- Hang a welding-wire drum on the side of a robot's turning shoulder.
- Datum: the middle of four M8 threads in an upright face, spaced 36 mm level by 50 mm upright.
- Drum: its axis is square to that face, 78 mm behind the datum and 35 mm above it. It is fixed by three M8 on a 50 mm circle, with one of them straight ahead of the axis. These screws go in from the robot's side. The drum's hub, 76 mm across, holds its back 12 mm off the bracket.
- The casting that carries the face ends 38 mm behind the datum.
- Drum and full spool weigh 18 kg, centred 75 mm out from the bracket. Allow three times that for hard swings.
- Spatter, dust and daily spool changes.
- 120 a year.

Both sets of screws lie in parallel planes, so a flat plate can join them. I cut it by laser from 6 mm S235, with no bends, and zinc-plate it.

The drum hangs out to the side and twists the plate between its hub and the four screws: 3 × 18 × 9.81 × 0.075 = 40 N m. The plate is about 127 mm high there, less one 9 mm hole. That gives 3 × 40 000 / (118 × 6²) = 28 MPa, and the height also resists sagging. A hard swing of the shoulder pushes the drum forward or back on the same 75 mm lever, which bends the plate flatwise: 6 × 40 000 / (118 × 6²) = 56 MPa. Both are low for this steel, which yields at 235 MPa.

The three drum screws have their heads behind the plate. The foremost lies 53 mm behind the datum, so its 13 mm head clears the casting's edge by 8.5 mm. The other four screws have their heads under the drum. They are 8 mm high and leave 4 mm to its back, so the plate is screwed on before the drum. All seven holes are 9 mm, for M8 with some play. The outline has rounded corners and runs up as a tongue above the four screws.

The part in OpenSCAD (millimetres):

```openscad
// Spool bracket. Drawn as seen from the robot's right: x forward, y up.
//
// The datum, the middle of the four threads, is at x = 58, y = 350. The drum sits on the face z = 0.

$fn = 96;

CLEAR_M8 = 9;
SPOOL_X = -20;
SPOOL_Z = 385;
SPOOL_BOLTS = [3, 50];  // count, bolt circle
BRACKET_T = 6;
eps = 0.1;

outline = [
    [88, 306, 8], [88, 520, 12], [50, 520, 12], [30, 440, 20],
    [-66, 430, 30], [-66, 340, 30], [16, 306, 20]
];

function xy(p) = [p[0], p[1]];
function unit(v) = v / norm(v);

// The arc of radius r that rounds corner p, between its neighbours a and b.
function corner_arc(a, p, b, r) =
    let (
        u = unit(a - p),
        v = unit(b - p),
        half = acos(u * v) / 2,
        centre = p + unit(u + v) * r / sin(half),
        start = p + u * r / tan(half) - centre,
        first = atan2(start[1], start[0]),
        turn = sign(cross(p - a, b - p)) * (180 - 2 * half),
        steps = ceil($fn * abs(turn) / 360)
    )
    [for (k = [0 : steps]) centre + r * [cos(first + turn * k / steps), sin(first + turn * k / steps)]];

module ring(bolts) {
    for (k = [0 : bolts[0] - 1])
        rotate(360 * k / bolts[0])
            translate([bolts[1] / 2, 0])
                children();
}

module corners(w, h) {
    for (i = [-1, 1], j = [-1, 1])
        translate([i * w / 2, j * h / 2])
            children();
}

// A polygon through [x, y, corner radius], counter-clockwise.
module rounded(points) {
    n = len(points);
    polygon([
        for (i = [0 : n - 1])
            each corner_arc(xy(points[(i + n - 1) % n]), xy(points[i]), xy(points[(i + 1) % n]), points[i][2])
    ]);
}

module screw_hole() {
    translate([0, 0, -eps])
        cylinder(d = CLEAR_M8, h = BRACKET_T + 2 * eps);
}

difference() {
    linear_extrude(BRACKET_T)
        rounded(outline);

    translate([58, 350])
        corners(36, 50)
            screw_hole();

    translate([SPOOL_X, SPOOL_Z])
        ring(SPOOL_BOLTS)
            screw_hole();
}
```
